Below the moving carriage of a machine's bridge an open gap remains, through which loaded jigs pass. A screen should close the gap down to just above the jigs, and follow when lower jigs are fitted, by about 25 mm. With heights from the bench, the tallest load now passes at 268 and the carriage's arms sweep above 377. Two uprights, reaching to 411 mm from the middle, offer M4 threads in their front faces, 396 mm either side of the middle at heights 284 and 334; heads travel 10 mm in front of those faces. A magnet feeder stands in the middle of the gap, between the jigs' ways: directly under the screen its air throttle reaches up to 272, as far as 53 mm from the middle, and two sensor leads cross at nearly 275. Nothing loads the screen except an occasional touch. The yearly need is 120.

Adjustment is the main demand, and two long slots provide it without further parts. Each is 4.5 mm wide and 84.5 mm long and takes both screws of its upright. They let the skirt down by 30 mm, to be clamped at any height between. A straight lower edge, though, meets the feeder's throttle after 3 mm, 22 mm short of the 25 mm asked for. So that edge has a notch in the middle, 120 mm wide and 35 mm deep, which clears the throttle by 8 mm and the sensor leads by 5 mm with the skirt right down. It lies between the jigs' ways, so the gap over the jigs stays closed.

At the top of its travel it spans 275 to 375 mm: 7 mm over the tallest load and 2 mm under the carriage's arms. That makes it 100 mm high. It is 820 mm long, to cover both uprights nearly to their outer faces.

Flat 2 mm aluminium sheet with button-head screws stays well inside the 10 mm before the heads. It is flexible between the uprights, which a screen without load can be.

The lower corners are within reach of the operator's hands, so all corners have a 10 mm radius and a chamfer mill breaks the edges of both faces. Laser cutting comes first, powder coating last.

The model, in build123d:

```python
"""Skirt."""

from build123d import *

def about(half, middle=0):
    """A span: from, to."""
    return middle - half, middle + half


def grid(us, vs):
    return [(u, v) for u in us for v in vs]


CLEAR = {2.5: 2.9, 3: 3.4, 4: 4.5, 5: 5.5, 6: 6.6, 8: 9}
PANEL = 2  # flat aluminium panels
FACE_SCREW_X = 396
SKIRT_HALF, SKIRT_Z, SKIRT_SLOT = 410, (275, 375), (284, 364)
NOTCH_HALF, NOTCH_TOP = 60, 310  # clears the feeder's throttle and leads with the skirt right down
WAYS = {"+X": (1, 0, 0), "-X": (-1, 0, 0), "+Y": (0, 1, 0), "-Y": (0, -1, 0), "+Z": (0, 0, 1), "-Z": (0, 0, -1)}
CUT = Mode.SUBTRACT
MIDDLE = [(0, 0)]


def on(way, level, points=MIDDLE):
    """Spots on the face that looks along way; each point gives the two other coordinates, in the order x, y, z."""
    k = "XYZ".index(way[1])
    return [Plane(origin=(*p[:k], level, *p[k:]), x_dir=(0, 1, 0) if k == 0 else (1, 0, 0), z_dir=WAYS[way]).location for p in points]


def prism(sketch, axis, span, mode=Mode.ADD):
    """Extrudes a sketch, drawn in the two other coordinates, over a span of the axis."""
    plane = {"X": Plane.YZ.offset(span[0]), "Y": Plane.XZ.offset(-span[0]), "Z": Plane.XY.offset(span[0])}[axis]
    extrude(plane * sketch, amount=span[1] - span[0], dir=WAYS["+" + axis], mode=mode)


def outline(corners):
    """A face from its corners (u, v) or (u, v, radius)."""
    face = Face(Wire.make_polygon([c[:2] for c in corners]))
    for u, v, radius in (c for c in corners if len(c) == 3 and c[2]):
        face = face.fillet_2d(radius, [face.vertices().sort_by_distance((u, v, 0))[0]])
    return face


def mirrored(corners):
    """The corners of an outline from those of its right half."""
    return corners + [(-c[0], *c[1:]) for c in reversed(corners)]


def slot(spots, long, wide, deep, angle=0):
    with BuildSketch() as shape:
        SlotOverall(long, wide, rotation=angle)
    extrude([spot * shape.face() for spot in spots], amount=-deep, mode=CUT)


with BuildPart() as skirt:
    prism(outline(mirrored([(NOTCH_HALF, NOTCH_TOP, 10), (NOTCH_HALF, SKIRT_Z[0], 10), (SKIRT_HALF, SKIRT_Z[0], 10), (SKIRT_HALF, SKIRT_Z[1], 10)])), "Y", (-PANEL, 0))
    slot(on("-Y", -PANEL, grid(about(FACE_SCREW_X), [sum(SKIRT_SLOT) / 2])), SKIRT_SLOT[1] - SKIRT_SLOT[0] + CLEAR[4], CLEAR[4], PANEL, 90)

result = skirt.part
```
